- Closes the gap round a turning robot joint, and hides the screws behind it.
- Datum: the turning flange's inner face, Ø150 with a 0.5 mm edge chamfer; z towards the housing.
- The housing's nose is Ø146, from z = 7 to 10, and ends at a shoulder of Ø152.
- The flange turns either way at 120°/s.
- A thin spanner must reach the screws through this gap, without taking the joint apart and without tools for the band.
- Outside no larger than the housing's shoulder.
- Splashed coolant (IP54) outside; rubbing faces may be greased.
- 2,000 a year.

It must seal a moving face and still be pulled aside by hand, so a stretched rubber ring fits better than a clipped cover. NBR stands coolant and grease, and the lip asks for moulding.

The band is moulded with a Ø144.4 bore and stretched 1.1% onto the Ø146 nose. That grips without glue, and it can be rolled off and put back.

From there it bridges the gap and ends in a lip 1.8 mm long, 1.1 mm thick at its root and 0.9 at the tip. The lip is 0.3 mm longer than its room, so it presses lightly on the flange's face. It runs greased, at 0.155 m/s. Fitted, its outer edge is at Ø148.8 at most, just inside the flange's chamfer, so it rubs on flat metal.

The outside is Ø151 at the housing, 0.5 mm below the shoulder all round, where a knock doesn't catch it. That is its size once stretched on the nose. Moulded at Ø151 round a Ø144.4 bore, it would grow to Ø152.5 and stand 0.25 mm over the shoulder. The lip's edge, moulded at Ø148.8, would reach the chamfer at Ø149 with an eighth of the stretch. So the whole band is drawn as it is moulded, 1.6 mm smaller in diameter than fitted: Ø149.4 at the housing and Ø147.2 at the lip's edge. The free lip follows the stretch only in part, so its edge then runs between Ø147.2 and Ø148.8, and a first moulding must show that it stays off the chamfer.

The part in OpenSCAD (millimetres):

```openscad
// Large seam band. The turning flange's inner face, the datum, is at z = -90 here.

$fn = 360;

LEAD = 0.5;  // lead-in chamfer
BAND_STRETCH = 0.011;  // the rubber bands
BAND_PRESS = 0.3;  // their lips and beads are so much longer than their room
BAND_LIP = [1.5, 1.1, 0.9];  // on the turning seams: long, thick at its root and at its tip

// The sizes of the joint module that its seam band follows
front = -80;  // the housing's shoulder
neck = [73, 3];  // the housing's nose: radius, long
out = -100;  // the turning flange's outer face
ring = 10;  // the flange's thickness
ring_r = 75;  // and its radius

// A rubber band's bore, as it sits on its seat
function band_bore(seat, wide, high) =
    [[seat, high], [seat, high - wide], [seat - 0.1, high - wide]];

// A rubber band's section before it is stretched over its seat: smaller all over by what the bore gains
function moulded(seat, fitted) =
    let (gain = seat - round((1 - BAND_STRETCH) * seat * 10) / 10)
    [for (p = fitted) [p[0] - gain, p[1]]];

// Its lip runs, greased, on the output flange's face and shuts the spanner's slot
module seam_band_profile() {
    long = BAND_LIP[0];
    root = BAND_LIP[1];
    tip = BAND_LIP[2];
    face = out + ring;
    r = ring_r - LEAD - 0.1;
    lip = [
        [neck[0] - 0.1, face + 2 * long],
        [r - root, face + long],
        [r - tip, face - BAND_PRESS],
        [r, face - BAND_PRESS],
        [r, face + long]
    ];
    polygon(moulded(neck[0], concat(
        lip,
        [[ring_r + 0.3, face + long], [ring_r + 0.5, front]],
        band_bore(neck[0], neck[1], front)
    )));
}

rotate_extrude() seam_band_profile();
```
